Each roughness probe has four of these pins in its plug, so 4,000 are needed a year. They carry 3 mA at a fraction of a volt. Datum: the rear face of a PEEK insulator, z towards the tester.

- Insulator: 3 mm thick, with a 0.8 mm hole for each pin; neighbours stand 1.8 mm apart.
- The tester's socket takes a round pin 0.7 mm across, over 3.5 mm of length. The plug's rim is at z = 7.5 mm, and the pin must stay inside it.
- Plugging pushes each pin back with about 2.5 N, and unplugging pulls it.
- A thin lead is soldered on behind the insulator, where there is 6 mm of room.
- The signal is small, so the surface must not tarnish.

A push of 2.5 N at every plugging would in time drive a plain pin back through plastic. I give it a collar 1.2 mm across and 0.4 mm thick, which rests on the insulator's front face. Around the 0.86 mm shank it bears on 0.55 mm², so the PEEK sees about 4.5 MPa, and 0.6 mm stays free between neighbouring collars.

The pin is pressed in from the mating side. Its shank is 0.86 mm across in the 0.8 mm hole and grips against the pull of unplugging. A 0.5 mm taper at the rear starts it straight.

In front, 3.5 mm of 0.7 mm pin ends at z = 6.9 mm, 0.6 mm inside the rim, with a small chamfer. Behind, a 2 mm post takes the lead. It is turned in free-cutting brass and gold-plated over nickel, for a clean contact at low voltage.

The part in FreeCAD (millimetres):

```python
"""Contact. A rigid pin with a solder post, pressed in from the mating side up to its collar, which takes the socket's push."""

import FreeCAD as App
import Part
from FreeCAD import Vector

INSERT_L = 3
PIN_D = 0.7
PIN_L = 3.5
PIN_COLLAR = 1.2
PIN_COLLAR_L = 0.4
PIN_PRESS, PIN_TAPER, POST_L = 0.86, 0.5, 2

pin_z = INSERT_L + PIN_COLLAR_L
pin = Part.makeCylinder(PIN_D / 2, PIN_L, Vector(0, 0, pin_z))
tip = [e for e in pin.Edges if e.CenterOfMass.z > pin_z + PIN_L - 0.01]
pin = pin.makeChamfer(PIN_D / 5, tip)

post = Part.makeCylinder(PIN_D / 2, POST_L, Vector(0, 0, -POST_L))
taper = Part.makeCone(PIN_D / 2, PIN_PRESS / 2, PIN_TAPER)
press = Part.makeCylinder(PIN_PRESS / 2, INSERT_L - PIN_TAPER, Vector(0, 0, PIN_TAPER))
collar = Part.makeCylinder(PIN_COLLAR / 2, PIN_COLLAR_L, Vector(0, 0, INSERT_L))

contact = post.multiFuse([taper, press, collar, pin]).removeSplitter()

result = contact
Part.show(result)
```
